Wanted: a block that holds an open ball bush and guides one wing of an ellipsometer's lifting head along a round rail. The lead screw carries the weight; the block only keeps the head from turning, over 105 mm of travel.

Zero is on the rail's axis at the bush's mid-height; x right, y rearward, z up.

The bush is 32 mm in diameter and 42 mm long, with a 60° opening to the rear. There the rail's web, 7 to 22 mm wide, runs back to a foot 52 mm wide that starts at y 25. The wing's rear face is at y -25, with 9 mm holes for M8 screws at (x -22.5, z -16) and (22.5, 16). A picked shim of about 0.5 mm fills the gap to the block. A cable hook begins at z 30. The block's outer side can be reached with a key.

Both wings use the same piece, so the order is 60 a year.

The bush needs a round seat that is open at the back, where the rail's web passes. The block is milled from 6061-T6 and anodised black. Its 32 mm bore is cut while the stock still closes the circle, and the mouth is opened last, so the tool cuts evenly all round.

The mouth is 25 mm wide. That clears the web, yet the lips still reach round the bush and keep it from coming out backwards. The block ends 11 mm behind the axis, well short of the rail's foot.

Its front face lies at y -24.5, which leaves 0.5 mm for the shim and 8.5 mm of metal in front of the bore. The body is 64 mm wide and 54 mm long, so both ends of the bush lie inside. Four M8 threads, 14 mm deep, allow either diagonal to be used; the wing's larger holes let the block settle on its rail before tightening. Two M5 set screws from the outer side hold the bush.

The model, in CadQuery:

```python
"""Bush block."""

import math
import cadquery as cq

SIDES = (-1, 1)
PITCH = {1.6: 0.35, 2: 0.4, 2.5: 0.45, 3: 0.5, 4: 0.7, 5: 0.8, 6: 1, 8: 1.25}

COLUMN = 80
COLUMN_Y = 171
RAIL_H = 32
RAIL_Y = COLUMN_Y - COLUMN / 2 - RAIL_H
UPRIGHT_D = 80
UPRIGHT_Y = 114
HEAD_T = 18
HEAD_Y = UPRIGHT_Y - UPRIGHT_D / 2 - HEAD_T
BUSH_D = 32
BUSH_BLOCK_W = 64
BUSH_BLOCK_L = 54
BUSH_BLOCK_BACK = 11
BUSH_BLOCK_R, BUSH_MOUTH = 1, 25  # the mouth lies between the block's blunt lips
BUSH_SHIM_T = 0.5  # picked to fill the gap that is left behind the wing once the plate hangs on the upright
BUSH_BLOCK_FACE = HEAD_Y + HEAD_T + BUSH_SHIM_T - RAIL_Y
BUSH_HOLES_D, BUSH_HOLES_LENGTH = 8, 22
BUSH_HOLES_GRIP = HEAD_T + BUSH_SHIM_T - 8.5
BUSH_SCREWS_D, BUSH_SCREWS_LENGTH, BUSH_SCREWS_SUNK = 5, 10, 6
BUSH_SCREWS_X = BUSH_D / 2 + 10


def thread_depth(d, length):
    """From the head's seat to the end of a blind thread, a pitch and a half past the screw's tip."""
    return length + math.ceil(3 * PITCH[d]) / 2


part = (
    cq.Workplane("XY", origin=(0, BUSH_BLOCK_FACE, 0))
    .box(BUSH_BLOCK_W, BUSH_BLOCK_BACK - BUSH_BLOCK_FACE, BUSH_BLOCK_L, centered=(True, False, True))
    .edges("|Z")
    .fillet(BUSH_BLOCK_R)
)
part = part.cut(cq.Workplane("XY").circle(BUSH_D / 2).extrude(BUSH_BLOCK_L / 2, both=True))
part = part.cut(cq.Workplane("XY").box(BUSH_MOUTH, BUSH_D, BUSH_BLOCK_L, centered=(True, False, True)))

# Tapped holes: blind, with the drill's run-out
pitch = PITCH[BUSH_HOLES_D]
depth = thread_depth(BUSH_HOLES_D, BUSH_HOLES_LENGTH) - BUSH_HOLES_GRIP
holes = cq.Workplane("XZ", origin=(0, BUSH_BLOCK_FACE, 0)).rarray(2 * 22.5, 2 * 16, 2, 2)
part = part.cut(holes.circle(BUSH_HOLES_D / 2).extrude(-depth))
holes = cq.Workplane("XZ", origin=(0, BUSH_BLOCK_FACE, 0)).rarray(2 * 22.5, 2 * 16, 2, 2)
part = part.cut(holes.circle((BUSH_HOLES_D - pitch) / 2).extrude(-depth - 2 * pitch))

# Threads from the surface down past the tips of set screws that lie sunk below it
part = part.cut(
    cq.Workplane("YZ", origin=(BUSH_SCREWS_X + BUSH_SCREWS_SUNK, 0, 0))
    .pushPoints([(0, side * 6.5) for side in SIDES])
    .circle(BUSH_SCREWS_D / 2)
    .extrude(-(BUSH_SCREWS_SUNK + BUSH_SCREWS_LENGTH + 1))
)

result = part
```
